- The user presets a pump's speed with this wheel, by thumb, through a slot in the housing's rear.
- Datum: the face of the board that carries the potentiometer, and the spindle's axis.
- The potentiometer's body is 8.5 mm across and 1.7 mm high. Its rotor has a 3 mm shoulder at 1.9 mm and a 2.5 mm spindle up to 5.0 mm, with a flat 0.75 mm from the axis.
- The housing's rear face is 6.7 mm from the axis. The slot spans 0 to 3.7 mm from the board and is 13.4 mm wide.
- At least 1 mm of the rim must stand out.
- Turning takes 8 N mm, over 240°.
- Wiped with 70% ethanol; 20,000 a year.

The rim has to reach past a face 6.7 mm from the axis, so a 16 mm wheel stands out 1.3 mm. At that radius 8 N mm needs only 1 N from the thumb. Thirty-six shallow notches, 0.25 mm deep, give it grip.

The slot allows 3.7 mm, so the wheel is 3 mm thick and starts 0.3 mm off the board. That leaves 0.4 mm on the other side, and the slot's edge keeps the wheel from working off its spindle. A recess 12.8 mm across lets it sit down over the potentiometer, with its web on the rotor's shoulder.

The web alone would give the spindle only 1.4 mm of hold. A 4.8 mm hub lengthens the bore to 3.2 mm. The bore is D-shaped and 0.03 mm under the spindle: the flat drives and the light press holds. Moulded acetal is springy enough for that press and bears ethanol.

The part in CadQuery (millimetres):

```python
"""Thumbwheel."""

import cadquery as cq

WHEEL_D = 16
WHEEL_T = 3
POT_H = 1.7
SPINDLE_D = 2.5


def spindle(d, start, end):
    """The potentiometer's flatted spindle."""
    shaft = cq.Workplane("XY", origin=(0, 0, start)).circle(d / 2).extrude(end - start)
    flat = (
        cq.Workplane("XY", origin=(d / 2 + 0.5, 0, start))
        .rect(2, d)
        .extrude(end - start)
    )
    return shaft.cut(flat)


gap = 0.3
base = cq.Workplane("XY", origin=(0, 0, gap))
notches = (
    cq.Workplane("XY")
    .polarArray(WHEEL_D / 2 + 0.25, 5, 360, 36)
    .circle(0.5)
    .extrude(5, both=True)
)

wheel = (
    base.circle(WHEEL_D / 2).extrude(WHEEL_T)
    .union(base.circle(2.4).extrude(WHEEL_T + 1.8))
    .cut(base.circle(WHEEL_D / 2 - 1.6).extrude(POT_H + 0.2 - gap))
    .cut(notches)
    .cut(spindle(SPINDLE_D - 0.03, 0, 8))
)

result = wheel
```
